- Upright plate that carries one end of a robot arm's pivot, and the arm's motor.
- Datum: the pivot's axis; x rearward, y up.
- Pivot: flanged bearing Ø28, 5.5 wide behind its flange.
- Motor outside, pinion bearing's boss inside: each has a Ø28 spigot, 2 long. Gears of 104 and 17 teeth, module 1.5, set the distance along x. Round that centre: three M5 at radius 46 (120°, 215°, 295°) and three M4 on Ø44, the first at 0°.
- Foot: M4 at x = 43 and 137, Ø4 dowels at 51 and 129, all at y = −76.2. The turntable plate's top is at −82.2.
- End stop: M5 at (42.8, −16.8), 590 N.
- Angle sensor: M3 at (28.5, ±7). A 4 mm motor cable passes near (108, −65).
- Shoulder torque up to 20 Nm. Outdoors; 30 a year.

Everything that must mesh hangs on this plate, so accuracy matters more than strength. The gears ask for 1.5 × (104 + 17) / 2 = 90.75 between the seats. Both seats are bored in one set-up, from the inner face, together with the dowels' seats.

The plate is 6061, 4.76 thick, laser cut and painted. That thickness holds the pivot's bearing over most of its width, and lets the spigots of motor and boss share one bore, 2 + 2 deep. So the same Ø28.03 hole centres both, and the pinion's bearing lines up with the motor.

The bottom edge stops 0.5 above the turntable plate. If a laser-cut edge touched there, it would compete with the dowels over the height. One dowel has a round hole, the other a slot 0.6 longer, so the plate goes on even if their distance is slightly off. A Ø9 hole takes the cable's grommet.

The model, in CadQuery:

```python
"""Left cheek."""

from math import asin, cos, degrees, radians, sin
import cadquery as cq

T_PLATE = 4.76
CLEAR = {3: 3.4, 4: 4.5, 5: 5.5, 6: 6.6, 8: 9}
LEAD_IN = 0.5
SLIP = 0.02
BONDED = 0.03
GROMMET_D = 9
DOWEL_D = 4
DOWEL_TRAVEL = 0.6  # of two dowels, one places a piece in a round hole and the other clocks it in a slot
SLEW_TOP = 222
HEAD_SCREW = 7
TURRET_TOP = SLEW_TOP + T_PLATE
PIVOT_Y, PIVOT_Z = -90, 309
PIVOT_BEARING_D = 28
PIVOT_SEAT_D = PIVOT_BEARING_D + BONDED
LIFT_M = 1.5
LIFT_Z = 104
LIFT_PINION_Z = 17
LIFT_CENTRES = LIFT_M * (LIFT_Z + LIFT_PINION_Z) / 2
SPOKE_ANGLE = 22
CHEEK_GAP = 0.5  # the cheeks' cut edges stand clear of the turret plate, so the dowels alone set their height
CHEEK_LOW = TURRET_TOP + CHEEK_GAP - PIVOT_Z
LEFT_CHEEK = [(8, CHEEK_LOW, 0), (146, CHEEK_LOW, 0), (146, -73, 4), (112, 23, 20), (72, 56, 12), (-24, 12, 19)]  # (x, y, corner radius)
CHEEK_LEAD = (108, -65)  # where the motor's cable passes the left cheek
BAR_H = 12
BAR_SIDE = (-47, 47)
BAR_SIDE_DOWELS = (-39, 39)
CHEEK_SCREWS, CHEEK_DOWELS = ([(y - PIVOT_Y, TURRET_TOP + BAR_H / 2 - PIVOT_Z) for y in ys] for ys in (BAR_SIDE, BAR_SIDE_DOWELS))
EAR_R, EAR_ANGLES = 46, (120, 215, 295)
LIFT_EARS = [(EAR_R * cos(radians(a)), EAR_R * sin(radians(a))) for a in EAR_ANGLES]
LIFT_BOSS_PCD = 44
LIFT_HEAD_R = 28.5
LIFT_RANGE = 215
LIFT_DOG_R = 46
LIFT_DOG_ANGLE = SPOKE_ANGLE + 90
DOG_D = 8.5
LIFT_POST_D = 10
LIFT_POST_ANGLE = LIFT_DOG_ANGLE + LIFT_RANGE + 2 * degrees(asin((DOG_D + LIFT_POST_D) / 4 / LIFT_DOG_R))
LIFT_POST = (LIFT_DOG_R * cos(radians(LIFT_POST_ANGLE)), LIFT_DOG_R * sin(radians(LIFT_POST_ANGLE)))


def bolt_circle(pcd, count, start=0, centre=(0, 0)):
    return [(centre[0] + pcd / 2 * cos(radians(start + 360 * k / count)), centre[1] + pcd / 2 * sin(radians(start + 360 * k / count))) for k in range(count)]


def shifted(spots, by):
    return [(x + by[0], y + by[1]) for x, y in spots]


LIFT_BOSS_SCREWS = bolt_circle(LIFT_BOSS_PCD, 3)
LIFT_HEAD_SCREWS = [(LIFT_HEAD_R, -HEAD_SCREW), (LIFT_HEAD_R, HEAD_SCREW)]
LEFT_SEATS = [(0, 0), (LIFT_CENTRES, 0)]  # they set the centres of the shoulder gears

# plate with the bearing seats, chamfered at their lower mouths
cheek = (
    cq.Workplane("XY")
    .polyline([(x, y) for x, y, _ in LEFT_CHEEK])
    .close()
    .extrude(T_PLATE)
    .faces(">Z")
    .workplane(origin=(0, 0, 0))
    .pushPoints(LEFT_SEATS)
    .hole(PIVOT_SEAT_D)
    .faces("<Z")
    .edges("%CIRCLE")
    .chamfer(LEAD_IN)
)

# round corners
for x, y, r in LEFT_CHEEK:
    if r:
        cheek = cheek.edges(cq.selectors.NearestToPointSelector((x, y, T_PLATE / 2))).fillet(r)

# screws, dowels and cable
result = (
    cheek.faces(">Z")
    .workplane(origin=(0, 0, 0))
    .pushPoints(CHEEK_SCREWS + shifted(LIFT_BOSS_SCREWS, LEFT_SEATS[1]))
    .hole(CLEAR[4])
    .pushPoints(CHEEK_DOWELS[:1])
    .hole(DOWEL_D + SLIP)
    .pushPoints(CHEEK_DOWELS[1:])
    .slot2D(DOWEL_D + SLIP + DOWEL_TRAVEL, DOWEL_D + SLIP)
    .cutThruAll()
    .pushPoints([*shifted(LIFT_EARS, LEFT_SEATS[1]), LIFT_POST])
    .hole(CLEAR[5])
    .pushPoints(LIFT_HEAD_SCREWS)
    .hole(CLEAR[3])
    .pushPoints([CHEEK_LEAD])
    .hole(GROMMET_D)
)
```
